One loose handle works three shafts behind a switchgear front. This is its body; a 16 mm crossbar goes through it.

- Shaft A: 20 mm; 11 mm from its end a 6 mm pin sticks out on one side to radius 15. Panel hole 32.
- Shaft B: 17 mm; pin 12 mm from the end, to radius 12. Panel hole 27.
- Shaft C: 17 mm; pin 15 mm from the end, to radius 12, and a 20 mm shoulder 4 mm behind the pin's centre. Panel hole 33.
- A and B: a spring takes over in mid-swing. The shaft must then run 100° ahead of the hand, in either direction.
- C: driven one way only. If the shaft overtakes, it must throw the handle off.
- Torque: 100 N m.
- Storage: two clips for 25 to 28 mm, 180 apart.
- 600 a year.

Two shaft sizes call for a socket at each end. The tube is 321 mm long, turned from thick-walled stock: 27 mm in the clips, 30 at the wide end, 24 at the narrow one. Each end passes its panel hole.

The wide socket is 20.5 mm for A, the narrow one 17.5 for B and C. In each a 7 mm slot lets the pin in to a cross slot with round seats 100° apart. The hand drives from one seat; when the spring takes over, the pin runs to the other.

C's shoulder stops the narrow end early, so its pin goes only 4 mm in, where a shallow notch at the mouth takes it. One flank is straight and drives; the other is a ramp that pushes the handle off.

The handle can also be put on C in two wrong ways, in which an overtaking shaft would swing the crossbar round instead of throwing the handle off. The first is cured in the tube; the second is still to be cured, in the panel:

- Half a turn from the notch, C's pin fits the mouth of the 7 mm slot, where straight flanks would hold it. Both flanks have a 45° ramp, 7 mm deep, so that the handle comes off whether shaft or hand turns, and only the notch drives C; that leaves 4.5 mm of metal before the cross slot. A ramp on one flank won't do: the hand would drive on the other, a tongue 11.5 mm wide and 3.25 thick that the cross slot cuts free. At 100 N m, 9.6 kN acts 4.2 mm off its root, which gives 2000 MPa and bends it open.
- The wide end passes C's 33 mm panel hole and slides over the 20 mm shoulder, and the pin catches 1.75 mm deep in its cross slot. That end can't be made too big for the hole, as it must pass A's 32 mm one. The panel's designer is therefore asked for a 27 mm hole at C, like B's, which keeps the 30 mm end out and lets the 24 mm one in. With a 33 mm hole the danger remains.

One pin takes all the torque. In the narrow end that is 100/0.0104 = 9.6 kN on a 3.25 mm wall, or 490 MPa, hence 42CrMo4. The crossbar's hole is 139 mm from one mouth and 182 from the other, which keeps knuckles off the panel.

CAD program (FreeCAD, mm):

```python
"""Handle tube. A socket at each end, slotted for the drive pins: the wider one for shaft A, the other for B and C.
Once the spring of A or B takes over, the pin runs ahead in the cross slot, so that the hand can't slow the shaft.
C goes by the charging notch, whose ramp throws the handle off when the shaft overtakes."""

import FreeCAD as App
import Part
from FreeCAD import Vector
from math import atan2, cos, degrees, radians, sin


def polar(centre, radius, angle):
    return (centre[0] + radius * cos(radians(angle)), centre[1] + radius * sin(radians(angle)))


def heading(a, b):
    return degrees(atan2(b[1] - a[1], b[0] - a[0]))


CLEAR = {3: 3.4, 4: 4.5, 5: 5.5, 6: 6.6, 8: 9, 10: 11, 12: 13.5}
HANDLE_YS = (329, 650)
HANDLE_D = 27
SOCKET_DS, SOCKET_DEPTH, SOCKET_SLOT, SOCKET_CHORDS, SOCKET_LEAD = (17.5, 20.5), 45, (7, 15), (5.5, 6.5), 100
SOCKET_ENDS = (24, 30)
DRIVE_PIN = 6
CHARGING_NOTCH = [((0, -4), (0, 4.5)), ((-8.5, -4), (0, 4.5))]
SLOT_RAMP = 7
LEVER_Y = 468
LEVER_D = 16


def turn(*profile):
    """A closed (radius, z) profile, revolved about z."""
    points = [Vector(r, 0, z) for r, z in profile]
    section = Part.Face(Part.makePolygon(points + points[:1]))
    return section.revolve(Vector(0, 0, 0), Vector(0, 0, 1), 360)


def stepped(*steps, start=0, lead=0.5):
    """A shaft along z from (diameter, z where it ends) steps, with a lead-in at both ends."""
    profile, z = [], start
    for d, end in steps:
        profile += [(d / 2, z), (d / 2, end)]
        z = end
    first, last = profile[0][0], profile[-1][0]
    return turn((0, start), (first - lead, start), (first, start + lead), *profile[1:-1], (last, z - lead), (last - lead, z), (0, z))


length, (narrow, wide), (width, reach) = HANDLE_YS[1] - HANDLE_YS[0], SOCKET_DS, SOCKET_SLOT
part = stepped((SOCKET_ENDS[0], 50), (HANDLE_D, length - 55), (SOCKET_ENDS[1], length))
part = part.cut(Part.makeCylinder(narrow / 2, length))
part = part.cut(turn((0, length - SOCKET_DEPTH), (wide / 2, length - SOCKET_DEPTH), (wide / 2, length - 2), (wide / 2 + 2, length), (0, length)))

for chord, mouth, root in zip(SOCKET_CHORDS, (0, length), (reach, length - reach)):
    part = part.cut(Part.makeBox(HANDLE_D, width, reach, Vector(chord, -width / 2, min(mouth, root))))
    part = part.cut(Part.makeBox(HANDLE_D, 2 * HANDLE_D, width, Vector(chord, -HANDLE_D, root - width / 2)))
    for angle in (-SOCKET_LEAD / 2, SOCKET_LEAD / 2):  # a round seat for the pin at each end of the cross slot
        part = part.cut(Part.makeCylinder(CLEAR[DRIVE_PIN] / 2, HANDLE_D, Vector(0, 0, root), Vector(*polar((0, 0), 1, angle), 0)))

# The mouth of the narrow slot: C's pin fits it too, so both flanks are 45 degree ramps that push the handle off
tip = width / 2 + SLOT_RAMP
corners = [Vector(0, 0, tip), Vector(0, 2 * tip, -tip), Vector(0, -2 * tip, -tip)]
part = part.cut(Part.Face(Part.makePolygon(corners + corners[:1])).extrude(Vector(HANDLE_D, 0, 0)))

# The charging notch: a straight flank, a round top and the ramp, closed below the end of the tube
(foot, top), (ramp_foot, _) = CHARGING_NOTCH
ramp = heading(ramp_foot, top) + 90
a, b, c, d, e = [
    Vector(0, *polar(centre, DRIVE_PIN / 2, angle))
    for centre, angle in ((foot, 0), (top, 0), (top, ramp / 2), (top, ramp), (ramp_foot, ramp))
]
notch = Part.Wire([
    Part.LineSegment(a, b).toShape(),
    Part.Arc(b, c, d).toShape(),
    Part.LineSegment(d, e).toShape(),
    Part.LineSegment(e, a).toShape(),
])
part = part.cut(Part.Face(notch).extrude(Vector(-HANDLE_D, 0, 0)))

part = part.cut(Part.makeCylinder((LEVER_D + 0.1) / 2, 60, Vector(0, -30, HANDLE_YS[1] - LEVER_Y), Vector(0, 1, 0)))

result = part.removeSplitter()
Part.show(result)
```
